This is the outer half of a wrist hinge; a 0.9 kg head swivels in its far end. Datum: pivot axis and hinge middle plane, x toward the head.

- Friction ring on the other half: 49.4 to 57.6 across, face at +0.5, pressed with 550 N. The barrel behind it is 58 across, from -0.5 to -16; its boss round the pin is 11.6 across and ends at -0.5 too.
- Pivot: bush 8 outside, flange seat at 9. Springs and snap cap need a recess 20 across from 9 to 16, grooved 3 below its face, 1.5 x 0.5.
- The other half's stop lug: 90° wide, radius 12.4, reaching to +2.5. Swing: 90° each way.
- Swivel plate: seats at x = 54, on an axis at +11; 68 across, pilot 62.4, tapering to 61.95, and 8 deep, three M3 screws at x = 49.7, 120° apart, one toward +y. Its stud reaches x = 35; the stud's nut, 24 across flats, lies from x = 37 to 45.
- A 3.6 mm lead, bend radius 11, winds round the pivot on a 29 mm sleeve. Its 10 x 5 plug must pass through.

Hands push with up to 4.6 N m. 6,000 a year.

Hinge, stops, cable channel and swivel housing in one piece, 6,000 times a year, call for a die casting in A380, with a slide for the mouth. Only the friction rim, pivot bore, recess and groove are machined, and three 3.4 mm screw holes drilled.

The cable channel reaches out to radius 24.5, and the cup's floor lies at x = 32, which leaves about 7.5 mm of metal between them. The mouth is 62.6 across, 0.2 more than the pilot, in a shell 68 outside that ends flush with the plate. The floor widens as a cone, to clear the stud's nut.

My own stop lug is 90° wide too, so 360 - 90 - 90 leaves the 180° swing. Between hub and rim runs an open channel for the lead's turns. A 12 mm window joins it to the cup; the plug's diagonal is 11.2. A curved rib of radius 9.5 beside the window keeps the lead's middle at 11.3, above its least bend.

The part in CadQuery (millimetres):

```python
"""Wrist cup."""

import math
import cadquery as cq

WRIST_RISE, WRIST_SIDE = 78, 11  # from the pivot axis to the cap over the swivel, where the swivel's own heights start; from the middle plane to the swivel's axis
TUBE_D = 30
HORN_R = 9.5
HORN_T = 2.4
LINING_T, HALF_T, HUB_FACE, SEAT_Z, ROOF_Z, LUG_TIP = 1, 16, 3, 9, 13, -2.5  # from a hinge's middle plane
RIM_Z = LINING_T / 2
CAST_DRAFT, STOCK = 2, 0.4
CAST_SLOPE, CORE_SLOPE = math.tan(math.radians(CAST_DRAFT)), math.tan(math.radians(1.5))
CATCH_LAND = 3
CATCH_W = 1.5
CATCH_DEEP = 0.5
CATCH_Z = HALF_T - CATCH_LAND - CATCH_W

BARREL, RIM, HUB, RECESS, BORE = 29, 4.5, 12.8, 10, 8
SWING_LOW, SWING_HIGH = -90, 90
WALL = BARREL - RIM
BOSS = BORE / 2 + 1.8  # carries the pin and the bush up to the middle, so that a stop shears the pin and doesn't bend it

CARRIER_Z = -20
SWIVEL_Z = CARRIER_Z - LINING_T
SWIVEL_D = 68
SWIVEL_FLANGE = 3
SWIVEL_SCREW_Z, SWIVEL_SCREWS = -28.3, (90, 210, 330)
CUP_MOUTH = WRIST_RISE + SWIVEL_Z - SWIVEL_FLANGE
CUP_FLOOR = 32
CUP_WALL = 3
CUP_WINDOW_Z = 8.5
CUP_WINDOW_D = 12
CUP_SIDE = CUP_WINDOW_D / 2 - (CUP_FLOOR - WALL) * CORE_SLOPE


def polar(r, angle):
    return r * math.cos(math.radians(angle)), r * math.sin(math.radians(angle))


def outline(work, corners):
    """The closed outline through the corners (x, y, radius if round), of which the first is sharp."""
    work = work.moveTo(*corners[0])
    for before, here, after in zip(corners, corners[1:], [*corners[2:], corners[0]]):
        if len(here) == 2:
            work = work.lineTo(*here)
            continue
        p = cq.Vector(*here[:2])
        a = (cq.Vector(*before[:2]) - p).normalized()
        b = (cq.Vector(*after[:2]) - p).normalized()
        half = math.acos(a.dot(b)) / 2
        reach = here[2] / math.tan(half)
        entry, leave = p + a * reach, p + b * reach
        middle = p + (a + b).normalized() * (here[2] / math.sin(half) - here[2])
        work = work.lineTo(entry.x, entry.y).threePointArc((middle.x, middle.y), (leave.x, leave.y))
    return work.close()


def turned(corners):
    """A half section (radius, z), revolved about z."""
    return outline(cq.Workplane("XZ"), corners).revolve(360, (0, 0, 0), (0, 1, 0))


def cup_turned(corners):
    """A half section (x, radius), revolved about the swivel's axis."""
    return outline(cq.Workplane("XY", origin=(0, 0, WRIST_SIDE)), corners).revolve(360, (0, 0, 0), (1, 0, 0))


def barrel_section(widest):
    """As cast: boss, hub, cable channel and friction rim, with stock in the bore, the recess and on the rim."""
    face = RIM_Z - STOCK
    belly = BARREL + (widest - RIM_Z) * CAST_SLOPE
    return [(BORE / 2 - 0.9, RIM_Z), (BORE / 2 - 0.6, SEAT_Z + STOCK), (RECESS - 0.7, SEAT_Z + STOCK), (RECESS - 0.3, HALF_T),
            (belly - (HALF_T - widest) * CAST_SLOPE, HALF_T, 3), (belly, widest), (belly - (widest - face) * CAST_SLOPE, face), (WALL, face),
            (WALL - 0.6, ROOF_Z, 1.5), (HUB + 0.5, ROOF_Z, 1.5), (HUB, HUB_FACE), (BOSS + 0.1, HUB_FACE), (BOSS, RIM_Z)]


def stop_lug():
    """Meets its twin in the other half at both ends of the range."""
    first, last = SWING_HIGH / 2 + 90, SWING_LOW / 2 + 270
    middle, half = (first + last) / 2, (last - first) / 2
    inner, outer = BORE / 2 + 1, HUB - 0.4
    # the drafted sides point at the pivot axis in the middle plane
    half_in, half_out = (half + math.degrees(math.asin(HUB_FACE * CAST_SLOPE / r)) for r in (inner, outer))
    lug = (
        cq.Workplane("XY", origin=(0, 0, HUB_FACE))
        .workplane(invert=True)
        .moveTo(*polar(inner, middle - half_in))
        .lineTo(*polar(outer, middle - half_out))
        .threePointArc(polar(outer, middle), polar(outer, middle + half_out))
        .lineTo(*polar(inner, middle + half_in))
        .threePointArc(polar(inner, middle), polar(inner, middle - half_in))
        .close()
        .extrude(HUB_FACE - LUG_TIP, taper=CAST_DRAFT)
    )
    # room for the other half's boss
    return lug.cut(cq.Solid.makeCone(BOSS + 0.6, BOSS + 0.45, 4, cq.Vector(0, 0, RIM_Z - 4)))


def swing_room():
    """What the other half's barrel needs to turn."""
    return cq.Solid.makeCone(BARREL + 0.7 + 30 * CAST_SLOPE, BARREL + 0.7, 30, cq.Vector(0, 0, RIM_Z - 30))


def horn(side, level):
    """A curved rib that runs from the window's side into the channel, at the level of the harness, whose next turn passes under it."""
    x, y = math.sqrt(WALL**2 - side**2), side + HORN_R - 0.2  # beside the window
    start, end = 160 + math.degrees(math.atan2(y, x)), 285
    middle = (start + end) / 2
    inner = HORN_R - HORN_T

    def tip(angle, onward):
        (px, py), (qx, qy) = polar(HORN_R - HORN_T / 2, angle), polar(HORN_T / 2, onward)
        return px + qx, py + qy

    rib = (
        cq.Workplane("XY", origin=(x, y, level - 2))
        .moveTo(*polar(HORN_R, start))
        .threePointArc(polar(HORN_R, middle), polar(HORN_R, end))
        .threePointArc(tip(end, end + 90), polar(inner, end))
        .threePointArc(polar(inner, middle), polar(inner, start))
        .threePointArc(tip(start, start - 90), polar(HORN_R, start))
        .close()
        .extrude(ROOF_Z + 3 - level, taper=-CAST_DRAFT)
    )
    return rib.intersect(cq.Workplane("XY").circle(WALL + 1).extrude(HALF_T, both=True))


def barrel_cuts():
    """Machined after casting: the rim's face, the pivot bore, the spring recess and its groove for the cap."""
    face = turned([(WALL - 1, RIM_Z), (BARREL + 0.5, RIM_Z), (BARREL + 0.5, RIM_Z - 1), (WALL - 1, RIM_Z - 1)])
    bore = turned([(0, 0), (BORE / 2, 0), (BORE / 2, SEAT_Z - 0.4), (BORE / 2 + 0.4, SEAT_Z), (RECESS, SEAT_Z), (RECESS, HALF_T), (0, HALF_T)])
    groove = cq.Workplane("XY", origin=(0, 0, CATCH_Z)).circle(RECESS + CATCH_DEEP).extrude(CATCH_W)
    return face, bore.union(groove)


def cup_core(extra=0):
    """The room for the swivel's nut, and the cable's window into the channel."""
    mouth = SWIVEL_D / 2 - CUP_WALL + 0.3
    room = cup_turned([(CUP_FLOOR, 0), (CUP_FLOOR, 13), (CUP_FLOOR + 9.5, mouth - 0.3, 2), (CUP_MOUTH + extra, mouth + extra * 0.03), (CUP_MOUTH + extra, 0)])
    window = cq.Solid.makeCone(CUP_WINDOW_D / 2, CUP_WINDOW_D / 2 - 11 * CORE_SLOPE, 11, cq.Vector(CUP_FLOOR, 0, CUP_WINDOW_Z), cq.Vector(-1, 0, 0))
    return room.union(cq.Workplane(obj=window))


def cup_casting():
    return (
        cup_turned([(CUP_FLOOR - 11.5, 0), (CUP_FLOOR + 7.5, SWIVEL_D / 2, 4), (CUP_MOUTH, SWIVEL_D / 2), (CUP_MOUTH, 0)])
        .cut(swing_room())
        .cut(cq.Workplane("XY", origin=(0, 0, ROOF_Z + 1)).circle(BARREL - 3.6).extrude(-TUBE_D))
        .union(turned(barrel_section(WRIST_SIDE)))
        .union(stop_lug())
        .union(horn(CUP_SIDE, CUP_WINDOW_Z))
        .cut(cup_core(1))
    )


cup = cup_casting()
for cut in barrel_cuts():
    cup = cup.cut(cut)
for a in SWIVEL_SCREWS:
    c, s = polar(1, a)
    cup = cup.cut(cq.Solid.makeCylinder(1.7, SWIVEL_D, cq.Vector(WRIST_RISE + SWIVEL_SCREW_Z, 0, WRIST_SIDE), cq.Vector(0, s, -c)))

result = cup
```
